Dust and cutting fume must stay out of the connector box on a robot's base. Its lid is a 5 mm steel plate, 228 × 168 mm with 8 mm corners. The box's milled face has a window of 184 × 120 mm with 10 mm corners, on the same centre.

Ten M5 × 12 screws hold the lid: at x ±85, y ±72; at x ±101, y ±30; and at x 0, y ±72. At least 5 mm of each must stay in the box's thread. We need a seal between lid and box. It sees grease and is opened every time the encoder batteries are changed, then used again. There is no pressure. Yearly need: 50.

A flat sheet seal covers the whole land between window and lid edge, 22 mm wide at the sides and 24 mm above and below. That width lets it surround the screws: the 5.5 mm holes keep at least 6 mm of rubber toward the window. A cord in a groove would need milling in the box or lid.

NBR stands grease. The sheet is 2 mm thick. Solid rubber so wide and thin hardly gives, as it can't escape sideways: ten M5 screws at about 6 kN each press its 16 000 mm² with 3.8 N/mm², which squeezes rubber of 60 Shore A by some 3%, or 0.06 mm, on average. But the lid is held only every 45 to 85 mm and bends in between: halfway along the 85 mm gaps about 0.01 mm is left, less than a plain steel plate is out of flat, so fume can get in. The screw then has barely more than 12 − 5 − 2 = 5 mm in its thread, and an M5 × 12 may be 0.35 mm short, which leaves 4.7 mm.

Solid rubber so misses both needs, and the sheet must be of closed-cell NBR sponge, also 2 mm thick. Its screws, with thread lock, are tightened evenly until the gap under the lid is 1.6 mm all round, which takes only about 100 N each. That takes up a tenth or two of unevenness and leaves 12 − 5 − 1.6 = 5.4 mm in the thread, or 5.05 mm with the shortest screw; a 3 mm sheet squeezed alike would leave only 4.6 mm.

It is cut by a plotter's knife in one piece, so there are no joints at the corners (many such sponges hold PVC, which gives off hydrogen chloride under a laser), and 50 a year don't pay for a punching tool.

The model, in CadQuery:

```python
"""Connector gasket."""

import cadquery as cq


def corners(a, b, x=0, y=0):
    return [(x + i * a / 2, y + j * b / 2) for i, j in ((1, 1), (-1, 1), (-1, -1), (1, -1))]


CLEAR = {3: 3.4, 4: 4.5, 5: 5.5, 6: 6.6, 8: 9, 10: 11, 12: 13.5, 16: 18, 20: 22}
BOX_WINDOW = (184, 120)
PANEL = (228, 168)
GASKET_T = 2
PANEL_SCREWS = corners(170, 144) + corners(202, 60) + [(0, 72), (0, -72)]

window = cq.Workplane("XY").rect(*BOX_WINDOW).extrude(GASKET_T).edges("|Z").fillet(10)

gasket = (
    cq.Workplane("XY")
    .rect(*PANEL)
    .extrude(GASKET_T)
    .edges("|Z")
    .fillet(8)
    .cut(window)
    .faces(">Z")
    .workplane(origin=(0, 0, GASKET_T))
    .pushPoints(PANEL_SCREWS)
    .hole(CLEAR[5])
)

result = gasket
```
